The knotter's hook turns upright in this housing, which also opens the hook's jaw. Measure from the hook's axis and the housing's top.

- Hook: 8 mm shank in bronze bushes, 11 mm outside, from 0 to 20 and 36 to 48 mm down. Grease between them.
- Jaw roller: 8 mm across, circling at 12.6 mm radius, 8 to 12 down. Push it out about 5.5 mm between 260° and 290° clockwise from the rear, seen from above. It swings with the jaw, so by then it has risen about 6.6 mm and touches about 4 down.
- Tilting support: face 20 left, top edge 17 down, rear edge 12.5 back, the corner between these edges rounded to 4 mm. M6 screws come through it 2 back, 28 and 39 down. Without them the housing must lift straight off.
- Presser: 12.7 wide, on a 5 mm shaft 19.6 back, 42 down; its M5 stud is 22 down.
- Knife arm: 19 right; M5 screws 2.5 forward and 9.5 back, 20 down.

The needle passes 10 in front. A jam puts 480 N on the hook's pinion, 65 down. Sap and grit; 300 a year.

Bearing and jaw cam are one piece, so the cam stays true to the hook. The cam's base has a radius of 8.5 mm, just clear of the roller, and rises to 14 mm for the opening.

It is milled from ductile iron bar. The graphite in iron helps where the roller rubs, and at 300 a year a casting would need a pattern and still most of the milling.

The front face also lies 8.5 mm from the axis. That leaves 3 mm of wall in front of the bushes and 1.5 mm to the needle. The collar on top, 15 mm across and 3.3 mm high, is thinner, with 2 mm round the upper bush. So is the wall at the end of the lower M6 hole, 1.3 mm from the lower bush: that hole needs a flat bottom, as a drill's point would leave only about 0.2 mm.

In a jam the lower bush carries 480 × 55 / 32 = 825 N. On 8 × 12 mm that is 8.6 MPa, which bronze takes.

Two 3 mm ledges rest on the support's top and rear edges, so the head finds its place again after removal. A lug behind holds the presser's shaft, and a pad on the right the knife arm. Grease enters by an M6 nipple at the rear and a 3 mm cross hole, whose open end the support closes. The housing is blackened.

The part in build123d (millimetres):

```python
"""Knotter housing."""

from math import acos, atan2, cos, degrees, radians, sin
from build123d import *

def polar(radius, angle, about=(0, 0)):
    return Vector(about) + Vector(radius * cos(radians(angle)), radius * sin(radians(angle)))


def heading(way):
    return degrees(atan2(way.Y, way.X))


T13 = 12.7
END_PLAY = 0.1
LEAD_IN = 0.5
PITCH = {3: 0.5, 4: 0.7, 5: 0.8, 6: 1, 8: 1.25, 12: 1.75, 16: 2}
NECK_D = 13
JAW_ROLLER_Y = 12.6
JAW_ROLLER_D = 8
JAW_CAM_R, JAW_CAM_LIFT, JAW_CAM_H, JAW_CAM_TOP = 8.5, 5.5, 14, -3.3
JAW_LOBES = [(290, 3), (260, JAW_CAM_LIFT)]  # angle of the hook, radius of the nose
HOUSING_X, HOUSING_REAR, HOUSING_H, HOUSING_LUG_X = (-20, 12), 12, 48, -T13 / 2 - END_PLAY
HOUSING_SCREWS, HOUSING_TAP_L = [(2, -39), (2, -28)], 11.2
LEDGE, SUPPORT_REAR, SUPPORT_TOP, SUPPORT_CORNER_R = 3, 12.5, -17, 4
NIPPLE, NIPPLE_TAP_L, NIPPLE_SPARE, GREASE_WAY_Y, GREASE_WAY_D = Vector(-15, -21.5), 8, 6, 2.5, 3
HOOK_BUSH = (8, 11)
PRESSER_FACE = JAW_ROLLER_Y + JAW_ROLLER_D / 2
PRESSER_T = 6
PRESSER_PIVOT, PRESSER_STUD_Z, PRESSER_STOP = Vector(PRESSER_FACE + PRESSER_T / 2, -42), -22, PRESSER_FACE - 0.5
ARM_PAD_X, ARM_PAD_Z, ARM_TAP_L, ARM_SCREWS = 19, -26, 9, [(-2.5, -20), (9.5, -20)]
UP, DOWN, LEFT, RIGHT, FRONT, REAR = (0, 0, 1), (0, 0, -1), (-1, 0, 0), (1, 0, 0), (0, -1, 0), (0, 1, 0)
CUT, STANDING, MIDDLE = Mode.SUBTRACT, (Align.CENTER, Align.CENTER, Align.MIN), [(0, 0)]


def at_x(x, p):
    return Vector(x, Vector(p).X, Vector(p).Y)


def at_y(y, p):
    return Vector(Vector(p).X, y, Vector(p).Y)


def at_z(z, p):
    return Vector(Vector(p).X, Vector(p).Y, z)


def seat(point, way):
    """The piece's Z points that way."""
    return Plane(Vector(point), z_dir=way).location


def outline(corners):
    """A polygon; a third number rounds that corner."""
    corners = [tuple(c) for c in corners]
    with BuildSketch() as sketch:
        Polygon(*[c[:2] for c in corners], align=None)
        for c in corners:
            if len(c) > 2 and c[2]:
                fillet(sketch.vertices().sort_by_distance((*c[:2], 0))[0], c[2])
    return sketch.sketch


def oblong(x0, x1, y0, y1, r=0):
    return outline([(x0, y0, r), (x1, y0, r), (x1, y1, r), (x0, y1, r)])


def wrapped(*circles):
    """The outline that a belt takes round circles (centre, radius), given anticlockwise."""
    circles = [(Vector(c), r) for c, r in circles]
    pairs = list(zip(circles, circles[1:] + circles[:1]))
    normals = [heading(b - a) - degrees(acos((ra - rb) / (b - a).length)) for (a, ra), (b, rb) in pairs]
    with BuildSketch() as sketch:
        with BuildLine():
            for k, ((a, ra), (b, rb)) in enumerate(pairs):
                before, after = normals[k - 1], normals[k]
                ThreePointArc(polar(ra, before, a), polar(ra, before + (after - before) % 360 / 2, a), polar(ra, after, a))
                Line(polar(ra, after, a), polar(rb, after, b))
        make_face()
    return sketch.sketch


def slab(sketch, z0, z1, mode=Mode.ADD, plane=Plane.XY):
    return extrude(plane.offset(z0) * sketch, z1 - z0, dir=plane.z_dir, mode=mode)


def peg(d, length, points, way, mode=Mode.ADD):
    with Locations(*[seat(p, way) for p in points]):
        Cylinder(d / 2, length, align=STANDING, mode=mode)


def drill(d, depth, points, way):
    peg(d, depth, points, way, CUT)


def disc(d, z0, z1, places=MIDDLE):
    peg(d, z1 - z0, [at_z(z0, p) for p in places], UP)


def bore(d, z0, z1, places=MIDDLE):
    drill(d, z1 - z0, [at_z(z0, p) for p in places], UP)


def tap(d, depth, points, way, spare=3):
    """A blind thread, drilled so many pitches deeper."""
    drill(round(d - PITCH[d], 1), depth + spare * PITCH[d], points, way)
    drill(d, depth, points, way)


def drill_point(d, point, way):
    with Locations(seat(point, way)):
        Cone(d / 2, 0, 0.3 * d, align=STANDING, mode=CUT)


def lead_in(d, point, way):
    with Locations(seat(point, way)):
        Cone(d / 2 + LEAD_IN, d / 2 - LEAD_IN, 2 * LEAD_IN, align=STANDING, mode=CUT)


def fitted_bore(d, z0, z1, place=(0, 0)):
    bore(d, z0, z1, [place])
    lead_in(d, at_z(z0, place), UP)
    lead_in(d, at_z(z1, place), DOWN)


def support_rebate():
    front, low = -JAW_CAM_R - 1, -HOUSING_H - 1
    return outline([(front, low), (SUPPORT_REAR, low), (SUPPORT_REAR, SUPPORT_TOP, SUPPORT_CORNER_R - 0.5), (front, SUPPORT_TOP)])


lobes = [(polar(JAW_CAM_R + JAW_CAM_LIFT - r, 90 - a), r) for a, r in JAW_LOBES]
side = [(-JAW_CAM_R, -HOUSING_H), (HOUSING_REAR, -HOUSING_H), (HOUSING_REAR, -33, 8), (PRESSER_STOP, -30), (PRESSER_STOP, -JAW_CAM_H), (-JAW_CAM_R, -JAW_CAM_H)]
lug = [(0, -HOUSING_H), (PRESSER_PIVOT.X + 6, -HOUSING_H, 5), (PRESSER_PIVOT.X + 6, -36, 5), (PRESSER_STOP, -30, 8), (PRESSER_STOP, -JAW_CAM_H), (0, -JAW_CAM_H)]
with BuildPart() as piece:
    slab(outline(side), HOUSING_X[0] - LEDGE, HOUSING_X[1], plane=Plane.YZ)
    slab(outline(lug), HOUSING_X[0] - LEDGE, HOUSING_LUG_X, plane=Plane.YZ)
    slab(oblong(-JAW_CAM_R, PRESSER_STOP, ARM_PAD_Z, -JAW_CAM_H), 0, ARM_PAD_X, plane=Plane.YZ)
    slab(wrapped(((0, 0), JAW_CAM_R), *lobes), -JAW_CAM_H, JAW_CAM_TOP)  # the cam that opens the jaw
    disc(NECK_D + 2, JAW_CAM_TOP, 0)
    slab(support_rebate(), HOUSING_X[0] - LEDGE, HOUSING_X[0], CUT, Plane.YZ)
    fitted_bore(HOOK_BUSH[1], -HOUSING_H, 0)
    drill(5, HOUSING_LUG_X - HOUSING_X[0] + LEDGE, [at_x(HOUSING_LUG_X, PRESSER_PIVOT)], LEFT)
    tap(6, HOUSING_TAP_L, [at_x(HOUSING_X[0], p) for p in HOUSING_SCREWS], RIGHT, spare=2)
    tap(5, ARM_TAP_L, [at_x(ARM_PAD_X, p) for p in ARM_SCREWS], LEFT)
    drill(5, PRESSER_STOP, [(0, 0, PRESSER_STUD_Z)], REAR)
    # Grease goes from the rear face to the room between the bushes; the support closes the cross hole
    tap(6, NIPPLE_TAP_L, [at_y(PRESSER_STOP, NIPPLE)], FRONT, spare=NIPPLE_SPARE)
    drill_point(6 - PITCH[6], at_y(PRESSER_STOP - NIPPLE_TAP_L - NIPPLE_SPARE * PITCH[6], NIPPLE), FRONT)
    drill(GREASE_WAY_D, -HOUSING_X[0], [(HOUSING_X[0], GREASE_WAY_Y, NIPPLE.Y)], RIGHT)

result = piece.part
```
